Please design the pressure tube round the electronics of an underwater vehicle; ten a year. The crew must be able to see lamps and any water inside.

Measure from either end face. An aluminium flange enters each end: its spigot is 102.75 mm across and 22 mm long, and its shoulder, 114.3 mm across, bears on the end face. Two O-rings of 3.5 mm cord lie 6 and 15 mm in, in grooves 97.4 mm across at the root; they seal in a 103 mm bore and measure about 104.4 mm before entry. The shoulders are 298 mm apart. Between the flanges slides an electronics tray with a 100.4 mm bulkhead.

Outside pressure is 1 MPa at 100 m, in fresh or salt water. The flanges are drawn out for service.

Being able to see inside rules out aluminium, so this is cast acrylic tube from stock, 114.3 mm outside and 101.6 mm inside, which leaves the bulkhead 1.2 mm of play. It is faced to 298 mm.

As a cylinder 6.35 mm thick with a modulus of 3 GPa, it collapses at about 2.5 MPa, two and a half times the load. The flange pushes on the end face with 1 MPa over a 103 mm circle, 8.3 kN; on the 1,600 mm² left there that is 5 MPa.

I do not trust the stock bore to seal. Each end is turned to a true 103 mm seat, 23 mm deep, 1 mm longer than the spigot, then tapers to the stock bore. A lead-in opens to 105 mm at the mouth, so the O-rings enter without being cut.

The model, in build123d:

```python
"""Main tube."""

from build123d import *

MAIN = dict(od=114.3, stock_bore=101.6, bore=101.6, seat=103, length=298, lip=114.3, cap=7, way=90, ring=97, grooves=(6, 15), face_ring=93, circle=107, screws=6,
            spigot=22, recess=93, ledge=77, ledge_screws=42)
PACK = dict(od=88.9, stock_bore=76.2, bore=76.6, seat=78, length=298, lip=94, cap=6, way=64, ring=72, grooves=(15.5, 22), face_ring=67, circle=85, screws=4,
            spigot=27, recess=68, ledge=50, ledge_screws=28.5)
LOCK_BORE, LOCK_BORE_L, LOCK_LEAD_IN = 81, 8.5, 4  # like PACK, for the vehicle's battery tube only; not used here


def outline(corners, plane=Plane.XY):
    """A sketch through corners (u, v), or (u, v, radius) where they are rounded."""
    points = [c[:2] for c in corners]
    if sum(a[0] * b[1] - a[1] * b[0] for a, b in zip(points, points[1:] + points[:1])) < 0:
        points.reverse()
    with BuildSketch(plane) as sketch:
        Polygon(*points, align=None)
        for u, v, radius in (c for c in corners if len(c) == 3):
            fillet(sketch.vertices().sort_by_distance((u, v, 0))[0], radius)
    return sketch.sketch


def turn(corners, mode=Mode.ADD):
    """Revolves corners (r, z) about z."""
    revolve(outline(corners, Plane.XZ), Axis.Z, mode=mode)


def tube_bore(series):
    """Each end is bored to a seat for the O-rings, with a lead-in. The branch for PACK shapes the vehicle's battery tube and is not used here."""
    seat, spigot, wide = series["seat"] / 2, series["spigot"], LOCK_BORE / 2
    mouth = [(wide + 0.5, 0), (wide, 0.5), (wide, LOCK_BORE_L), (seat, LOCK_BORE_L + LOCK_LEAD_IN)] if series is PACK else [(seat + 1, 0), (seat, 2.5)]
    end = [*mouth, (seat, spigot + 1), (series["bore"] / 2, spigot + 2)]
    return [(r, series["length"] - z) for r, z in end] + end[::-1]


series = MAIN

with BuildPart() as part:
    turn([*tube_bore(series), (series["od"] / 2, 0), (series["od"] / 2, series["length"])])

result = part.part
```
